This part carries a drone's whole camera gimbal, 3 kg, on twelve rubber balls beneath it, with up to 3 g at landing. From the pan axis the balls stand at (±34, ±46), (±74, ±46) and (±54, ±30) mm, each with an 8 mm neck grooved for 3 mm sheet; the pan motor's housing, 58 mm across, sits on top with a 38 mm nose passing down through the part and four M2.5 threads at 26.3 mm radius, on the diagonals. Fixed uprights, 17 mm wide along x and 8 mm thick along y, stand at (±54, ±63) and must not be touched while the rubber moves; 200 parts are needed a year.

The load comes in at the middle and leaves at four corners, so the plate is an X. It is laser-cut from the 3 mm sheet that the balls' grooves fit.

The centre reaches past the 58 mm housing all round. A 38.2 mm hole locates the nose, and four 2.9 mm holes take screws from below.

Each arm is about 38 mm wide at its root. A quarter of the landing load, 22 N, acts 39 mm outside the housing and gives 15 MPa.

Every ball hole keeps a 5 mm rim. The edge then lies at y = 55, which leaves 4 mm to the uprights for the rubber's travel.

Inside corners have 6 mm radii. The plate is tumbled until its edges are round, so that they do not cut the rubber necks, and then anodised.

The part in build123d (millimetres):

```python
"""Gimbal plate. An X that carries the pan drum, and rests on the rubber balls."""

import math
from build123d import *

def polar(radius, count, start=0):
    """Points evenly round a circle."""
    turns = [math.radians(start + 360 * k / count) for k in range(count)]
    return [(radius * math.cos(t), radius * math.sin(t)) for t in turns]


def corners(x, y):
    return [(x, y), (-x, y), (-x, -y), (x, -y)]


def both_sides(half):
    """An outline that is symmetric about x = 0, from its right half."""
    return half + [(-x, y) for x, y in reversed(half)]


THICK_T = 3
RAIL_X = 54
BALL_D = 18
BALL_NECK = 8
BRACKET_Y = 63
BALLS = [(-20, -17), (20, -17), (0, -33)]  # from the bracket, toward the pan axis
NOSE_R = 19
DRUM_SCREWS = polar(26.3, 4, 45)


def hollows(sketch):
    """The inside corners of a sketch's outline."""
    face = sketch.faces()[0]
    ring = lambda v: [Vector(v) + Vector(x, y) for x, y in polar(0.2, 36, 5)]
    return [v for v in face.outer_wire().vertices() if sum(face.is_inside(p) for p in ring(v)) >= 20]


BALL_SEATS = [(sx * (RAIL_X + x), sy * (BRACKET_Y + y)) for sx, sy in corners(1, 1) for x, y in BALLS]

(inner, far), (outer, _), (middle, near) = BALL_SEATS[:3]
with BuildPart() as plate:
    with BuildSketch() as flat:
        quarter = [(24, 8), (middle, near), (outer, far), (inner, far), (10, 23)]
        half = [(x, -y) for x, y in reversed(quarter)] + quarter
        Polygon(*both_sides(half), align=None)
        offset(amount=BALL_D / 2)
        fillet(hollows(flat), 6)
        Circle(NOSE_R + 0.1, mode=Mode.SUBTRACT)
        with Locations(*BALL_SEATS):
            Circle(BALL_NECK / 2, mode=Mode.SUBTRACT)
        with Locations(*DRUM_SCREWS):
            Circle(1.45, mode=Mode.SUBTRACT)
    extrude(amount=THICK_T)

result = plate.part
```
